The tilting head of a vessel trolley has two side plates, 58 mm apart, whose backs are round at 73 mm from the tilt axis. This part closes the gap between them over the top and rear, to keep fingers out, and also holds the head at tilts of 0, 20, 40 and 90 degrees, front upward. On the fixed column, a sprung 10 mm lock pin points at the axis from behind, 40 degrees below level, 8 mm from the near plate's inner face. It loads the part with up to 1,350 N along the rim. Seen from the head, a 22 mm gas spring swings up behind it as it tips, midway between the plates, until the spring's upper side is level with the axis. At the rear, the column covers the head from 31 mm above the axis down. Surfaces are wiped with disinfectant, and 30 are made a year.

Guard and lock rim share one radius, so one rolled strip serves as both. It is 5 mm 304, laser cut, rolled to an outside radius of 73 mm and welded between the plates.

Seen from the axis, the strip starts 42 degrees above the front and is 58 mm wide as far as 170 degrees. From there to 230 degrees only a tail 17 mm wide goes on, along the near plate. Its edge is 12 mm from the middle, so the 22 mm spring passes with 1 mm to spare. The opening beside the tail starts 13 mm above the axis and sinks as the head tips, so the column keeps fingers out of it from behind.

The lock holes lie at 220, 200, 180 and 130 degrees, one for each tilt. They are 11 mm, for a pin of 10. The pin presses on the plate with 1,350 / (10 x 5) = 27 MPa. Neighbouring holes are nearly 25 mm apart, which leaves over 13 mm between them. They are drilled after welding, because rolling and weld heat would shift them.

CAD program (build123d, mm):

```python
"""Head drum."""

from math import cos, radians, sin
from build123d import *

PLATE = 5
CHEEK = 6
TILT_RANGE = 90
TILT_HOLES = (0, 20, 40, TILT_RANGE)  # on its side at 20, the vessel's channels stand clear of the medium; 40 is a rest on the way
HEAD_R = 73
HEAD_Y = 35
INNER_Y = HEAD_Y - CHEEK
DRUM_FROM, DRUM_NARROWS, DRUM_TO, DRUM_EDGE = 42, 170, 230, -12
LOCK_DIP = 40
LOCK_Y = -21
LOCK_HOLE = 11
XP = (1, 0, 0)
YP = (0, 1, 0)
YN = (0, -1, 0)
ZP = (0, 0, 1)


def at(x, y, z, up=ZP, along=None):
    """A place whose z axis points `up` and whose x axis points `along`."""
    return Location(Plane((x, y, z), x_dir=along or (YP if abs(up[0]) > 0.9 else XP), z_dir=up))


def polar(radius, angle):
    return radius * cos(radians(angle)), radius * sin(radians(angle))


with BuildPart() as drum:
    for start, end, edge in ((DRUM_FROM, DRUM_NARROWS, INNER_Y), (DRUM_NARROWS, DRUM_TO, DRUM_EDGE)):
        with BuildSketch(Plane.XY.rotated((0, -start, 0))):
            Polygon((HEAD_R - PLATE, -INNER_Y), (HEAD_R, -INNER_Y), (HEAD_R, edge), (HEAD_R - PLATE, edge), align=None)
        revolve(axis=Axis((0, 0, 0), YN), revolution_arc=end - start)
    for tilt in TILT_HOLES:
        x, z = polar(HEAD_R, 180 + LOCK_DIP - tilt)
        with Locations(at(x, LOCK_Y, z, (x, 0, z), YP)):
            Hole(LOCK_HOLE / 2, 2 * PLATE)

result = drum.part
```
